A toy robot's right upper arm has two halves, and this is the outer one. Its seam plane holds the origin, on the shoulder's spread axis (y, backward); z is up the arm, and depth is measured outward.

The shoulder covers carry it on bosses along y, 5.2 mm thick in front and 8 mm behind. Their faces stand at y -15.85 and 16.1, and an O-ring presses on the arm's rear face. Their roof is about 22 mm from the axis and ends 42 degrees above the horizontal. The arm hangs 16 degrees outward and must rise 60 degrees more, then stop against that end.

At z -37 the elbow axis runs outward. The forearm's tongue ends at depth 9.5 and has a 5.6 mm bore; an O-ring in the inner half presses it outward. It bends 65 degrees forward, and must be stopped behind when straight, by a face at z -36.

The inner half has 4.4 mm sockets, 1.3 mm deep, with 2.9 mm holes for 2.6 x 8 mm tapping screws, at z -37 and z -12. Both joints slip at 0.2 N m. We need 100,000 a year.

Two joints at right angles meet in this half. I mould it in ABS with 1.8 mm walls (1.35 mm in the fin and about 1.2 mm round the elbow's ear), opening outward, so the elbow's boss is drawn straight and the shoulder's bore lies half in the seam.

At the top is half a drum of 21 mm radius, which turns under the 22 mm roof. Two thin ribs stand 0.5 mm above it. It is 31.6 mm wide and fits between the covers, with 0.05 mm at the front, where the ring presses it. Below the drum a fin reaches out to a depth of almost 25 mm and ends the rise against the roof.

At the elbow, a 16 mm round ear has its face at depth 9.55. It is hollow, and the arm's own hollow takes away the upper part of its rim, so the tongue bears on a narrow arc of about 210 degrees, below and beside a 5.2 mm boss. That boss is the elbow's pivot and takes the screw as well. The lower end is flat behind, as the stop, and cut away in front for the bend.

CAD program (CadQuery, mm):

```python
"""Right upper arm outer."""

import math
import cadquery as cq

FRONT = (0, -1, 0)
BACK = (0, 1, 0)
OUT = (1, 0, 0)
UP = (0, 0, 1)
WALL, PLAY = 1.8, 0.2
DRAFT = 1.0
EASE = 0.7
SUNK = 0.5


def box(a0, a1, b0, b1):
    return [(a0, b0), (a1, b0), (a1, b1), (a0, b1)]


ELBOW_Z = -37  # along the arm, from the drum's centre
THRUST = 0.05
BOSS_D, PILOT_D, PILOT_DEEP, SPIGOT_D, SPIGOT = 5.2, 2.1, 12, 4.2, 1.2
WELL_BOSS_D = 8.0
UPPER_ARM_SCREWS = [(0, ELBOW_Z), (0, -12)]
DRUM_R, DRUM_HALF, DRUM_TOP, DRUM_RIBS = 21, 15.8, 9.8, (-5.5, 5.5)
FIN = [(-24.7, -8.8), (24.7, -14.2), (24, -18.3), (-11, -28.8)]  # seen from the front: (depth, z)
FIN_SIDES = box(-15.6, 15.6, -21.4, -10)
BICEP_ROWS = [(-39, -13.2, 13.2, 15.2, 2.8), (-24, -14, 14, 15.6, 2.8), (-16, -14.2, 14.2, 14.8, 2.8), (-10, -13.6, 13.6, 12.4, 2.8)]
BICEP_END = [(-17, -22), (-8.5, -34), (0, -36), (17, -36), (17, -45), (-17, -45)]
BICEP_FLATS, BICEP_RIBS = [box(-16, -7, -27, -22.6)], [box(5, 16, z, z + 1) for z in (-34.4, -32, -29.6, -27.2, -24.8)]
FORK_R = 8
FORK_X = 18.2
TONGUE = 9.5


def spot(pull, a, b, depth=0.0):
    """The point (a, b) of the parting plane, depth along the pull."""
    across = (0, a, b) if pull[0] else (a, 0, b)
    return cq.Vector(across) + cq.Vector(pull) * depth


def contour(outline, inset=0.0):
    """The corners of an outline, moved inward by inset."""
    p = [cq.Vector(*q) for q in outline]
    hand = math.copysign(1, sum(a.cross(b).z for a, b in zip(p, p[1:] + p[:1])))
    corners = []
    for i, q in enumerate(p):
        a, b = (q - p[i - 1]).normalized(), (p[(i + 1) % len(p)] - q).normalized()
        q = q + cq.Vector(UP).cross(a + b) * (hand * inset / (1 + a.dot(b)))
        corners.append((q.x, q.y))
    return corners


def prism(outline, start, end, draft=0.0, inset=0.0):
    """An outline drawn from depth start to depth end, narrowing by the draft on its way."""
    base = cq.Workplane("YZ", origin=(start, 0, 0)).polyline(contour(outline, inset)).close()
    if draft:
        far = inset + (end - start) * math.tan(math.radians(draft))
        return base.workplane(offset=end - start).polyline(contour(outline, far)).close().loft(ruled=True)
    return base.extrude(end - start)


def post(at, pull, start, end, d, draft):
    """A round post or hole of diameter d at depth start, narrowing by the draft toward end."""
    high = end - start
    tip = d / 2 - high * math.tan(math.radians(draft))
    return cq.Workplane(obj=cq.Solid.makeCone(d / 2, tip, high, spot(pull, *at, start), cq.Vector(pull)))


def lathed(profile, at):
    """A turned shape from (radius, depth) about the pull through at."""
    return (
        cq.Workplane("XY", origin=(0, *at))
        .polyline([(depth, r) for r, depth in profile])
        .close()
        .revolve(360, (0, 0, 0), (1, 0, 0))
    )


def arch(row, lean):
    """One section of a lofted half shell: a superellipse that leans in from the parting by the draft."""
    z, a0, a1, depth, power = row
    middle, half, lean = (a0 + a1) / 2, (a1 - a0) / 2, min(lean * depth, 0.3 * (a1 - a0))
    turns = [k * math.pi / 200 for k in range(201)]
    rise = [abs(math.sin(t)) ** (2 / power) if 0 < k < 200 else 0 for k, t in enumerate(turns)]
    fine = [(middle + (half - lean * h) * math.copysign(abs(math.cos(t)) ** (2 / power), math.cos(t)), (depth + 0.5) * h - 0.5) for t, h in zip(turns, rise)]
    run = [0]
    for p, q in zip(fine, fine[1:]):
        run.append(run[-1] + math.dist(p, q))
    spots = [(sum(r <= s for r in run) - 1, s) for s in [run[-1] * k / 12 for k in range(1, 12)]]
    points = [fine[0], *([u + (v - u) * (s - run[i]) / (run[i + 1] - run[i]) for u, v in zip(fine[i], fine[i + 1])] for i, s in spots), fine[-1]]
    ways = [spot(OUT, -lean, 0, way * depth).normalized() * (run[-1] / 12) for way in (1, -1)]
    curve = cq.Edge.makeSpline([spot(OUT, a, z, h) for a, h in points], tangents=ways, parameters=[float(k) for k in range(13)], scale=False)
    return cq.Wire.assembleEdges([curve, cq.Edge.makeLine(spot(OUT, a0, z, -0.5), spot(OUT, a1, z, -0.5))])


def evened(rows, count=14):
    """Rows at even steps, on curves that pass through the given ones and never overshoot them."""
    steps = [math.hypot(b[0] - a[0], max(abs(v - u) for u, v in zip(a[1:4], b[1:4]))) for a, b in zip(rows, rows[1:])]
    rates = [[(v - u) / h for u, v in zip(a, b)] for a, b, h in zip(rows, rows[1:], steps)]
    slopes = [rates[0], *([2 * p * q / (p + q) if p * q > 0 else 0 for p, q in zip(a, b)] for a, b in zip(rates, rates[1:])), rates[-1]]
    out = []
    for i in range(count):
        s, k = i * sum(steps) / (count - 1), 0
        while k < len(steps) - 1 and s > steps[k]:
            s, k = s - steps[k], k + 1
        t, h = s / steps[k], steps[k]
        out.append([(1 + 2 * t) * (1 - t) ** 2 * a + t * (1 - t) ** 2 * h * p + t * t * (3 - 2 * t) * b + t * t * (t - 1) * h * q for a, b, p, q in zip(rows[k], rows[k + 1], slopes[k], slopes[k + 1])])
    return out


def lofted(rows, inset=0.0):
    """A smooth half body through rows that rise along z, its skin moved in by inset."""
    rows, wires = evened(rows), []
    for k, (z, a0, a1, depth, power) in enumerate(rows):
        a, b = rows[max(k - 1, 0)], rows[min(k + 1, len(rows) - 1)]
        growth = [way * (b[i] - a[i]) / (b[0] - a[0]) for i, way in ((1, -1), (2, 1), (3, 1))]
        mean = sum(growth) / 3
        lift = inset * mean / math.hypot(1, mean)
        shift = [inset * math.hypot(1, g) - lift * g for g in growth]
        lean = math.tan(math.radians(1.5 * DRAFT)) * min(math.hypot(1, max(map(abs, growth[:2]))), 4)
        wires.append(arch((z + lift, a0 + shift[0], a1 - shift[1], depth - shift[2], power), lean))
    return cq.Workplane(obj=cq.Solid.makeLoft(wires))


def boss_d(d, depth):
    """A drafted boss's diameter so far from its tip."""
    return d + 2 * depth * math.tan(math.radians(EASE))


def pilot_boss(at, start, end):
    """A boss between two depths, with a blind bore."""
    bore = post(at, OUT, -3, PILOT_DEEP, boss_d(PILOT_D, 3), EASE)
    return post(at, OUT, start, end, boss_d(BOSS_D, start + 2), -EASE).cut(bore)


def spigot(at):
    """A pilot boss's tip, which centres the other half."""
    bore, r = PILOT_D / 2, SPIGOT_D / 2
    return lathed([(bore, 0), (bore + 0.1, -SPIGOT), (r - 0.3, -SPIGOT), (r, 0.3 - SPIGOT), (r, 0)], at)


def fin(inset=0.0):
    """The armour's fin: with its edges rounded, or with its faces moved in by inset."""
    sides = prism(FIN_SIDES, -1, 26, DRAFT, inset - math.tan(math.radians(DRAFT)))
    solid = cq.Workplane("XZ").polyline(contour(FIN, inset)).close().extrude(20, both=True).intersect(sides)
    return solid if inset else solid.edges("not <X").fillet(0.7)


def drum_skin(inset=0.0):
    sides = prism(box(-DRUM_HALF, DRUM_HALF, -DRUM_R - 3, DRUM_TOP), -0.5, DRUM_R + 2, DRAFT, inset)
    drum = cq.Workplane("XZ").circle(DRUM_R - inset).extrude(20, both=True).intersect(sides)
    return drum.union(fin(0.75 * inset))


def upper_arm():
    elbow, end, face = (0, ELBOW_Z), prism(BICEP_END, -1, 25, -DRAFT), FORK_X
    cheek = TONGUE + THRUST
    ear = lathed([(0, cheek), (FORK_R, cheek), (FORK_R - 0.3, face), (5.6, face), (5.4, face - SUNK), (4.6, face - SUNK), (4.4, face), (0, face)], elbow)
    ear = ear.edges(cq.selectors.RadiusNthSelector(-2)).fillet(0.8)

    arm = lofted(BICEP_ROWS)
    rib_skin = lofted(BICEP_ROWS, -SUNK)
    for outline in BICEP_RIBS:
        arm = arm.union(prism(outline, -0.3, 70).intersect(rib_skin))
    arm = arm.union(drum_skin())
    for y in DRUM_RIBS:
        disc = cq.Workplane("XZ", origin=(0, y, 0)).circle(DRUM_R + SUNK).extrude(0.6, both=True)
        arm = arm.union(disc.intersect(prism(box(-9, 9, -15, DRUM_TOP - 0.6), 14, 25)))

    arm = arm.cut(end)
    for outline in BICEP_FLATS:
        arm = arm.cut(prism(outline, 0.5, 70).cut(lofted(BICEP_ROWS, 0.4)))
    arm = arm.union(ear)

    room = (
        lofted(BICEP_ROWS, WALL)
        .cut(end)
        .union(drum_skin(WALL))
        .union(post(elbow, OUT, -1, face - WALL - 0.2, 2 * (FORK_R - 1.1), DRAFT))
        .cut(pilot_boss(UPPER_ARM_SCREWS[1], -2, 50))
    )
    behind = cq.Workplane("YZ").rect(800, 800).extrude(-80)
    arm = arm.cut(room).cut(behind)
    arm = arm.union(pilot_boss(elbow, 0, face - 1))

    # the shoulder covers' bosses are its pivot
    arm = arm.cut(post((0, 0), FRONT, -2, 50, BOSS_D + 2 * PLAY, -EASE))
    arm = arm.cut(post((0, 0), BACK, -2, 50, WELL_BOSS_D + PLAY, -EASE))

    for at in UPPER_ARM_SCREWS:
        arm = arm.union(spigot(at))
    return arm


result = upper_arm().mirror("YZ")
```
